- Carries the two lower arms of a floating four-armed robot and leans ±30° under its waist.
- Datum: lean axis, along y (backward); x sideways, z up.
- The waist block is 100 mm square, with a boss in front to y = −53.
- Lean drive's output: face at y = −54, Ø56, eight M4 threads on Ø44, 55 N m peak.
- Behind, a 20 × 32 × 7 bearing lies flush with the block at y = 50. A Ø20 stub, 28 long under its flange, enters it from behind and must reach y = 42. Flange Ø52, four M4 on Ø40.
- Two arm drives, Ø92 × 41 with a Ø68 × 9 cap: axis along x at z = −144, mounting faces at x = ±98, outputs outward, six M4 on Ø82, 48 N m peak each.
- The arms' brackets turn from x = ±107 outward; only their Ø40 bosses reach in.
- Cabin air; 2 a year.

The pelvis must join three drives and a bearing that lie in different planes. Two pieces a year rule out a mould, and a milled block would be mostly chips, so I print it in PA12 powder: two plates on the lean axis, and branches from there to two rings.

The plates are 16 mm thick, from |y| = 54 to 70, which puts the stub's flange where its 28 mm reach y = 42. A short collar behind the block ends 0.5 mm from the bearing and keeps it in its seat.

Each ring is 119 mm across and ends at x = ±106, 1 mm short of the turning bracket. It is open toward the middle, where the arm drive goes in.

The drives' screws clamp steel sleeves in reamed holes. The lean drive's eight carry 55 / (8 × 0.022) = 312 N each, or 312 / (6.5 × 11) = 4.4 MPa on the nylon. The arm drives' sleeves carry 48 / (6 × 0.041) = 195 N each, or 195 / (6.5 × 5) = 6 MPa. Small eyes on the branches take cable ties.

CAD program (CadQuery, mm):

```python
"""Pelvis."""

import math
import cadquery as cq

HIP_X = 167
HIP_DROP = 144
INSERT = {3: 4, 4: 5}  # holes for heat-set inserts
LIMITER = {4: (4.3, 6.5, 9), 5: (5.3, 7.5, 10.5)}
CASE_GRIP = 5
LEAN_GRIP = 11
PRINT_PLAY = 0.2
PRESS = 0.09
JOINT_D = 92
JOINT_L = 41
JOINT_CAP_L = 9
JOINT_BOLTS = (82, 6)
LEAN_OUT_BOLTS = (44, 8)
ROOT_D = 119
ROOT_W = 29
ROOT_FLANGE = 8
ROOT_BORE = 70
ROOT_LUG = (16, 20)
ROOT_FACE = 61  # from the centre of a lower arm's root, at x = HIP_X, in to the ring's outer face
BLOCK = 100
PELVIS_IN, PELVIS_OUT, PELVIS_BOSS_D = 54, 70, 60
PELVIS_FRONT_PLATE = [(27, -10), (39, -46, 20), (5, -84, 6)]
PELVIS_BACK_PLATE = [(27, -6), (50, -14, 10), (52, -36, 8), (22, -52, 10), (5, -70, 4)]
PELVIS_TIES = [(24, -58, -117), (29, 59, -97)]
PELVIS_FRONT = [[(14, -62, -18, 15), (33, -62, -48, 15), (57, -50, -76, 15), (88, -24, -96, 19)], [(-30, -62, -52, 15), (-2, -61, -86, 15), (40, -58, -110, 12), (86, -51, -132, 15)]]
PELVIS_BACK = [[(20, 63, 2, 14), (50, 63, -11, 17), (69, 52, -46, 18), (82, 32, -76, 16), (90, 14, -93, 18)], [(-14, 62, -48, 14), (20, 60, -74, 16), (55, 54, -97, 14), (86, 44, -116, 16)],
               [(24, 62, -36, 13), (44, 58, -68, 11), (62, 52, -101, 9)]]
STUB_BORE = 20.2
STUB_FLANGE = (52, 4)
STUB_BOLTS = (40, 4)


def rod(d, a, b):
    """A round bar from point a to point b."""
    a, b = cq.Vector(a), cq.Vector(b)
    return cq.Solid.makeCylinder(d / 2, (b - a).Length, a, b - a)


def spot(axis, level, u, v):
    """The point at that level along an axis; u and v are the two other coordinates in the order x, y, z."""
    return {"X": (level, u, v), "Y": (u, level, v), "Z": (u, v, level)}[axis]


def rods(axis, a, b, d, places=((0, 0),)):
    """Round bars along an axis from level a to level b."""
    return [rod(d, spot(axis, a, *p), spot(axis, b, *p)) for p in places]


def limiter_holes(size, axis, face, grip, mouth, places):
    """For flanged sleeves that stand on a drive's face; flange and head lie in a counterbore that runs out at mouth."""
    _, outside, flange = LIMITER[size]
    floor = face + math.copysign(grip, mouth - face)
    return rods(axis, face, floor, outside - PRESS, places) + rods(axis, floor, mouth, flange + 0.5, places)


def corners(points):
    """Start, middle, end and radius of each corner of a polygon of (u, v) or (u, v, radius)."""
    out = []
    for before, here, after in zip(points[-1:] + points[:-1], points, points[1:] + points[:1]):
        radius, p = here[2] if len(here) > 2 else 0, cq.Vector(*here[:2])
        u, v = (cq.Vector(*before[:2]) - p).normalized(), (cq.Vector(*after[:2]) - p).normalized()
        half = u.getAngle(v) / 2
        leg, middle = radius / math.tan(half), radius / math.sin(half) - radius
        bend = (p + u * leg, p + (u + v).normalized() * middle, p + v * leg) if radius else (p, p, p)
        out.append([(q.x, q.y) for q in bend] + [radius])
    return out


def both(half):
    """An outline from its +x half."""
    return half + [(-p[0], *p[1:]) for p in half[::-1]]


def paired(rows):
    """Each row, and its mirror image in x."""
    return [(side * row[0], *row[1:]) for row in rows for side in (1, -1)]


def circle(pattern, start=0, centre=(0, 0)):
    """The places of a bolt circle (diameter, count)."""
    d, count = pattern
    turns = [math.radians(start + 360 * k / count) for k in range(count)]
    return [(centre[0] + d / 2 * math.cos(t), centre[1] + d / 2 * math.sin(t)) for t in turns]


def evened(rows, steps, count):
    """Rows at even steps, on curves that pass through the given ones and never overshoot them."""
    rates = [[(v - u) / h for u, v in zip(a, b)] for a, b, h in zip(rows, rows[1:], steps)]
    slopes = [rates[0], *([2 * p * q / (p + q) if p * q > 0 else 0 for p, q in zip(a, b)] for a, b in zip(rates, rates[1:])), rates[-1]]
    out = []
    for i in range(count):
        s, k = i * sum(steps) / (count - 1), 0
        while k < len(steps) - 1 and s > steps[k]:
            s, k = s - steps[k], k + 1
        t, h = s / steps[k], steps[k]
        out.append([(1 + 2 * t) * (1 - t) ** 2 * a + t * (1 - t) ** 2 * h * p + t * t * (3 - 2 * t) * b + t * t * (t - 1) * h * q
                    for a, b, p, q in zip(rows[k], rows[k + 1], slopes[k], slopes[k + 1])])
    return out


def strut(knots):
    """A grown branch: round sections along a curve through (x, y, z, thickness)."""
    path = cq.Edge.makeSpline([cq.Vector(*k[:3]) for k in knots])
    steps = [math.dist(a[:3], b[:3]) for a, b in zip(knots, knots[1:])]
    count = max(6, round(path.Length() / 14))
    across, rings = cq.Vector(0.3, 1, 0.1), []
    for k, row in enumerate(evened(knots, steps, count)):
        ahead = path.tangentAt(k / (count - 1))
        across = (across - ahead * across.dot(ahead)).normalized()
        plane = cq.Plane(path.positionAt(k / (count - 1)), across, ahead)
        ring = cq.Wire.makeCircle(row[3] / 2, cq.Vector(0, 0, 0), cq.Vector(0, 0, 1))
        rings.append(ring.moved(cq.Location(plane)))
    return cq.Solid.makeLoft(rings)


def root_ring(face, z, way_in):
    """The +x ring that takes a swing actuator, with its lug, and what is cut from it."""
    seat, axis, holes = face - ROOT_FLANGE, [(0, z)], circle(JOINT_BOLTS, 0, (0, z))
    lug = (
        cq.Workplane("YZ", origin=(face - 16, 0, z - ROOT_D / 2 - 5))
        .rect(*ROOT_LUG)
        .extrude(8)
        .edges("|X")
        .fillet(2)
    )
    ring = cq.Workplane(obj=rods("X", face - ROOT_W, face, ROOT_D, axis)[0]).union(lug)
    pocket = rods("X", seat - way_in, seat, JOINT_D + 2 * PRINT_PLAY, axis) + rods("X", seat, face + 4, ROOT_BORE, axis)
    screws = limiter_holes(4, "X", seat, CASE_GRIP, face + 1, holes)
    flush = cq.Solid.makeBox(9, 140, 150, cq.Vector(face, -70, z - 80))
    return ring.val(), [*pocket, *screws, flush]


def pelvis_plate(way, shape):
    """The front (-1) or back (1) plate on the lean axis."""
    bends = corners(both(shape))
    plate = cq.Workplane("XZ", origin=(0, way * PELVIS_IN, 0)).moveTo(*bends[-1][2])
    for start, middle, end, radius in bends:
        plate = plate.lineTo(*start)
        if radius:
            plate = plate.threePointArc(middle, end)
    return (
        plate.close()
        .extrude(-way * (PELVIS_OUT - PELVIS_IN))
        .union(rods("Y", way * PELVIS_IN, way * PELVIS_OUT, PELVIS_BOSS_D)[0])
        .faces("<Y" if way < 0 else ">Y")
        .edges()
        .fillet(3)
    )


def make_pelvis():
    ring, ring_cuts = root_ring(HIP_X - ROOT_FACE, -HIP_DROP, JOINT_L + JOINT_CAP_L + 6)
    ties, bolts = paired(PELVIS_TIES), circle(LEAN_OUT_BOLTS)
    dimple = cq.Workplane(origin=(0, -PELVIS_OUT - 17, -60)).sphere(22).val()
    lean_screws = limiter_holes(4, "Y", -PELVIS_IN, LEAN_GRIP, -PELVIS_OUT - 2, bolts)
    stub_seat = rods("Y", 0, PELVIS_OUT + 2, STUB_BORE) + rods("Y", PELVIS_OUT, PELVIS_OUT + 9, STUB_FLANGE[0] + 2)
    stub_inserts = rods("Y", PELVIS_OUT - 9, PELVIS_OUT, INSERT[4], circle(STUB_BOLTS, 45))

    half = ring
    for knots in (PELVIS_FRONT[0], PELVIS_BACK[0]):
        half = half.fuse(strut(knots))
    half = half.cut(*ring_cuts)

    part = (
        pelvis_plate(-1, PELVIS_FRONT_PLATE)
        .union(pelvis_plate(1, PELVIS_BACK_PLATE))
        .union(rods("Y", BLOCK / 2 + 0.5, PELVIS_IN, STUB_BORE + 3)[0])  # keeps the bearing in its seat
        .val()
    )
    part = part.fuse(half, half.mirror("YZ"))
    for knots in PELVIS_FRONT[1:] + PELVIS_BACK[1:]:  # all but the last of these cross the middle
        for side in (1, -1):
            part = part.fuse(strut([(side * x, y + side * 0.2, z, d) for x, y, z, d in knots]))
    eyes = [cq.Workplane(origin=(x, y, z + 6)).box(9, 4, 21).edges("|Y").fillet(4.4).val() for x, y, z in ties]  # eyes for cable ties
    part = part.fuse(*eyes)
    part = part.cut(
        *ring_cuts,
        *[shape.mirror("YZ") for shape in ring_cuts],
        *[rod(4, (x, y - 3, z), (x, y + 3, z)) for x, y, z in ties],
        dimple,
        *lean_screws,
        *stub_seat,
        *stub_inserts,
    )
    return cq.Workplane(obj=part)


result = make_pelvis()
```
